Job: tie the two hulls of an 18 kg catamaran together and carry its equipment rails. Eight needed a year.

Take y from the boat's centreline and z from the tops of the hull pads. Each pad has two M5 threads, at y 180 and 240, mirrored on the other side. Two rails, 20 mm wide, cross on top at y ±200, with their undersides at z 20. An angle bracket on each rail's inner side stands on your part and shares the screw at y ±180.

A 4 mm cap closes each end, held by one central M5 screw that reaches 6 mm in. Caps included, stay within the 526 mm over the hulls.

Someone will lift one end of the boat by the middle of this part: 125 N upward. It lives outdoors over fresh water.

A 20 x 20 slot profile in 6063-T6 fills the height between pads and rails exactly, and comes ready-made. At this number it only needs sawing, drilling and tapping.

Lifted in the middle, it spans 360 mm between the inner screws. 125 N x 360 / 4 = 11,250 N mm, and the section has about 700 mm³, so it sees 16 MPa and bends about a quarter of a millimetre.

The length is 512 mm, or 520 with caps. Four 5.5 mm holes go right through at y ±180 and ±240, so one long screw can clamp bracket, profile and pad together. The profile's 4.2 mm core is the tap drill for M5, so each end is simply threaded 9 mm deep for its cap screw.

CAD program (FreeCAD, mm):

```python
"""Cross member. X here is the brief's y; Z is up from the middle of the profile, 10 mm above the tops of the hull pads."""

import FreeCAD as App
import Part
from FreeCAD import Vector

SIDES = (-1, 1)
PG13 = 20.4  # PG13.5, the port of 12 mm electrodes
TAP_DRILL = {3: 2.5, 4: 3.3, 5: 4.2, 8: 7, 12: 10.5, 16: 14.5, PG13: 19}
CLEAR = {3: 3.4, 4: 4.5, 5: 5.5}
HULL_Y = 210
PAD_PITCH = 60
PROFILE, SLOT_W, SLOT_LIP, SLOT_ROOM, SLOT_STEP, SLOT_DEPTH = 20, 6, 1.6, 12, 3, 6.1
CROSS_L = 512
CROSS_HOLES = [side * HULL_Y + k * PAD_PITCH / 2 for side in SIDES for k in SIDES]
END_THREAD = 9


def profile_outline():
    edge, floor = PROFILE / 2, SLOT_ROOM / 2 - SLOT_DEPTH + SLOT_STEP
    half = [(edge, edge - 0.8), (edge, SLOT_W / 2), (edge - SLOT_LIP, SLOT_W / 2), (edge - SLOT_LIP, SLOT_ROOM / 2), (edge - SLOT_STEP, SLOT_ROOM / 2), (edge - SLOT_DEPTH, floor)]
    face = [(u, -v) for u, v in half] + half[::-1]
    return [(u * c - v * s, u * s + v * c) for c, s in ((1, 0), (0, 1), (-1, 0), (0, -1)) for u, v in face]


length = CROSS_L
holes = CROSS_HOLES

points = [Vector(-length / 2, y, z) for y, z in profile_outline()]
bar = Part.Face(Part.makePolygon(points + points[:1])).extrude(Vector(length, 0, 0))
bar = bar.cut(Part.makeCylinder(TAP_DRILL[5] / 2, length, Vector(-length / 2, 0, 0), Vector(1, 0, 0)))
for side in SIDES:
    bar = bar.cut(Part.makeCylinder(2.5, END_THREAD, Vector(side * length / 2, 0, 0), Vector(-side, 0, 0)))
for x in holes:
    bar = bar.cut(Part.makeCylinder(CLEAR[5] / 2, 2 * PROFILE, Vector(x, 0, -PROFILE)))

result = bar
Part.show(result)
```
